A gear housing's end face and its cast cover need an oil-tight joint; no bearing or gear setting depends on its thickness. Positions are y, z from the table axis at shaft height. Ten M5 screws stand at (−50, ±18), (−33, ±23.5), (−16, ±35.5), (39, ±35.5) and (85, ±18), with two 5 mm dowels at (55, ±29). The cover's gear room is the outline round two arcs, 33.5 mm radius at y 10 and 21 mm at y 55. An oil gallery opens in the housing at y −46 to −14.5, 36 mm high, partly under the gear room, and oil must get from it into that room past a bearing flange of 62 mm diameter, centred at y 10, which covers part of the gallery. The joint's rim runs from y −56 to 91 and is up to 82 mm high. Hypoid oil wets it, and 2,000 are used yearly.

No bearing or gear depends on this joint's thickness, so a soft gasket can do the sealing. I use 0.5 mm card, an oil-proof gasket paper, which the screws press to about 0.4 mm. It follows the cover's outline and is cut in one stroke on a steel-rule die.

The opening does a second job. It keeps paper off the gallery's mouth, where the housing would not back it and a loose edge could sag into the oil's way. The gear room's edge is at y 10 − 33.5 = −23.5, so the gallery runs 9 mm in under it. The bearing flange's edge is at y 10 − 31 = −21, which leaves the oil a gap 2.5 mm wide between flange and cover. The gap is narrow, and its flow has to be tried.

All twelve holes are 5.5 mm, so the dowels pass freely. The narrowest strips of paper are about 2.7 mm, between the gallery opening and the nearest screw holes, and between several holes and the rim. The screws stand closest together at the gallery.

CAD program (OpenSCAD, mm):

```openscad
// End gasket, drawn flat: the brief's y and z are x and y here, from the same origin, and the thickness runs along z.

$fn = 96;
eps = 0.01;

INPUT_Y = 55;  // motor and input shaft
PINION_Y = 10;  // hypoid offset
CLEAR_5 = 5.5;
LUG_Z = 18;
GALLERY = [[-46, -30], [-14.5, -47.5]];  // oil gallery: on each side, the brief's y and where it ends along the shafts
GALLERY_Z = 18;  // half height
GALLERY_R = 5.5;  // corners
POCKET_R = 3;
GASKET_T = 0.5;
CAP_OUTLINE = [[-56, 29], [-33, 29], [-20, 41], [52, 41], [68, 29], [91, 29]];  // y, z of the upper half
CAP_SCREWS = [for (p = [[-50, LUG_Z], [-33, 23.5], [-16, 35.5], [39, 35.5], [85, LUG_Z]], s = [1, -1]) [p[0], s * p[1]]];
CAP_PINS = [for (s = [1, -1]) [INPUT_Y, s * 29]];
CAP_ROOMS = [33.5, 21];

function both_halves(upper) = concat(
    [for (p = upper) [p[0], -p[1]]],
    [for (i = [len(upper) - 1 : -1 : 0]) upper[i]]
);

// The outline that wraps the helical wheel and its pinion.
module round_both_gears(grow = 0) {
    hull() {
        translate([PINION_Y, 0]) circle(CAP_ROOMS[0] + grow, $fn = 192);
        translate([INPUT_Y, 0]) circle(CAP_ROOMS[1] + grow, $fn = 192);
    }
}

// Inner and outer corners are both rounded.
module cap_outline() {
    offset(r = POCKET_R)
        offset(r = -2 * POCKET_R)
            offset(delta = POCKET_R)
                polygon(both_halves(CAP_OUTLINE));
}

module gallery() {
    translate([GALLERY[0][0], -GALLERY_Z])
        offset(r = GALLERY_R)
            translate([GALLERY_R, GALLERY_R])
                square([-GALLERY[0][0] - 2 * GALLERY_R, 2 * GALLERY_Z - 2 * GALLERY_R]);
}

module gasket() {
    difference() {
        linear_extrude(GASKET_T) cap_outline();
        translate([0, 0, -eps])
            linear_extrude(GASKET_T + 2 * eps) {
                round_both_gears();
                gallery();
                for (p = concat(CAP_SCREWS, CAP_PINS))
                    translate(p) circle(d = CLEAR_5);
            }
    }
}

gasket();
```
